The moving end of an aircraft actuator needs an eye that joins its rod to a fork. From the pin's centre as datum, the rod's end face is 25 mm away; the rod is stainless, 25 mm across, with an M20 × 1.5 socket 22 mm deep. The pin lies across the rod, at an angle that is set on the aircraft and then locked. It runs in a spherical bearing whose outer ring is 22 mm across and 7 mm wide. The fork clamps the bearing's 12 mm wide ball and tilts 5° to each side. Thrust reaches 5.4 kN in both directions, and the bay is wet. Production is 120 a year.

A threaded shank suits both demands: it carries the thrust, and it lets the eye be turned to the pin's angle and locked with a thin nut against the rod. It is 45 mm long from the pin's centre, so 20 mm of M20 × 1.5 sits in the rod.

Ball and shank are turned in 42CrMo4, which is less likely to gall in the stainless socket than stainless would be, and the outside is painted against the wet. The neck behind the thread is 17.6 mm across.

Two milled flats then leave the 38 mm ball 8.6 mm thick. Tilted by 5°, even its rim swings out to only 5.9 mm, within the fork's 6 mm, so the fork's cheeks may lie over the head. They must end 17.5 mm from the pin's axis, though: the flats stop 19 mm from it, and the round neck behind them is wider than the fork's 12 mm gap. At 5° the neck's edge comes to 18.2 mm from the axis. The bearing is pressed in from one side against a lip, and about 8 mm of steel stands round it. That section, 136 mm², is the smallest and sees 40 MPa.

The model, in CadQuery:

```python
"""Front eye."""

import cadquery as cq

LEAD_IN = 0.5  # chamfer on bores and spigots
PRESS = 0.04  # interference of a spherical bearing, taken off its bore
EYE_BEARING = (10, 22, 12, 7, 18)  # ISO 12240-1 series G, GE10 FW: bore, outside, ball width, ring width, sphere
FRONT_EYE_D, FRONT_EYE_T = 38, 8.6


def bearing_seat(bearing, thickness):
    """Seat of a spherical bearing, central in an eye; the ring stops on a lip."""
    _, outside, _, width, _ = bearing
    mouth = thickness / 2
    seat, lip = (outside - PRESS) / 2, (outside - 2) / 2
    return (
        cq.Workplane("XY")
        .polyline([
            (0, mouth),
            (seat + LEAD_IN, mouth),
            (seat, mouth - LEAD_IN),
            (seat, -width / 2),
            (lip, -width / 2),
            (lip, -mouth),
            (0, -mouth),
        ])
        .close()
        .revolve(360, (0, 0, 0), (0, 1, 0))
    )


FRONT_EYE_SHANK, FRONT_EYE_NECK = 45, 17

shank = (
    cq.Workplane("XZ")
    .polyline([
        (0, -FRONT_EYE_SHANK),
        (10 - 1.2, -FRONT_EYE_SHANK),
        (10, -FRONT_EYE_SHANK + 1.2),
        (10, -FRONT_EYE_NECK - 3),
        (8.8, -FRONT_EYE_NECK - 3),
        (8.8, -10),
        (0, -10),
    ])
    .close()
    .revolve(360, (0, 0, 0), (0, 1, 0))
)  # M20 x 1.5

part = cq.Workplane("XY").sphere(FRONT_EYE_D / 2).union(shank)
for side in (-1, 1):
    flat = cq.Workplane("XY").box(50, 20, FRONT_EYE_NECK + 27, centered=(True, True, False))
    part = part.cut(flat.translate((0, side * (FRONT_EYE_T / 2 + 10), -FRONT_EYE_NECK - 2)))
part = part.cut(bearing_seat(EYE_BEARING, FRONT_EYE_T))

result = part
```
